Please design one housing that serves both ends of the cable-laying screw in a tether reel. It holds a ball bearing of 12 × 28 × 8 mm, whose outer ring is pressed in.

At the left it goes on the inner face of a 4 mm side plate, at the right on that of a 3 mm disc. Both sheets have a 33.2 mm hole and three 4.5 mm holes on a 44 mm circle. At the right the disc covers a 56 mm hole in the side plate, and the housing stands in that hole.

Measured from the sheet's inner face, the bearing must lie from 6 mm inside to 2 mm outside. The screw pushes outward or sideways with 400 N at most, the motor's full pull on the tether. The reel stands outdoors and the tether drips. We build 200 reels a year. That makes 400 housings a year.

Turning suits a round part of which 400 are needed, and it cuts bearing seat and spigot true to each other. Aluminium 6061 is ample: 400 N on a 28 × 8 mm seat is under 2 MPa.

The flange is 52 mm across and 8 mm thick. It clears the 56 mm hole by 2 mm all round, and takes three M4 threads, so the screws go in from outside.

A 33 mm spigot centres the housing in the sheet. It is 4.5 mm long and so fills the thicker plate as well as the thinner disc, which lets one part serve both ends.

The bearing is pressed in from inside and stops on a lip 2 mm beyond the sheet's inner face. The lip is 2.5 mm wide and takes the screw's outward push. The bearing lies partly inside the spigot, which leaves a 2.5 mm wall round it.

The part in CadQuery (millimetres):

```python
"""Screw bearing housing."""

import cadquery as cq

BEARINGS = {"686": (6, 13, 5), "708A": (8, 22, 7), "6700": (10, 15, 4), "6001": (12, 28, 8), "6802": (15, 24, 5), "6803": (17, 26, 5), "6903": (17, 30, 7), "6003": (17, 35, 10)}
SEAT = {name: round(outside - 0.01, 2) for name, (_, outside, _) in BEARINGS.items()}  # N7, for an outer ring that is pressed in
PLATE_T = 4
SCREW_HOUSING_PCD = 44

HOUSING_T = 8


def bearing_housing(bearing, flange, spigot, m, count, circle, start):
    """z runs outward from the inner face of the sheet that carries the housing: the side plate or the disc."""
    outside, wide = SEAT[bearing], BEARINGS[bearing][2]
    floor = wide - HOUSING_T + (2 if bearing == "6001" else 0)
    return (
        cq.Workplane("XY")
        .circle(flange / 2)
        .extrude(-HOUSING_T)
        .faces(">Z").workplane()
        .circle(spigot / 2)
        .extrude(PLATE_T + 0.5)
        .faces(">Z").workplane()
        .hole(outside - 5)
        .faces("<Z").workplane()
        .hole(outside, floor + HOUSING_T)
        .faces(">Z").edges().chamfer(0.5)
        .faces("<Z").edges(cq.selectors.RadiusNthSelector(0)).chamfer(0.4)
        .faces("<Z").edges(cq.selectors.RadiusNthSelector(-1)).chamfer(0.5)
        .copyWorkplane(cq.Workplane("XY"))
        .polarArray(circle / 2, start, 360, count)
        .hole(m, HOUSING_T)
    )


housing = bearing_housing("6001", 52, 33, 4, 3, SCREW_HOUSING_PCD, 0)

result = housing
```
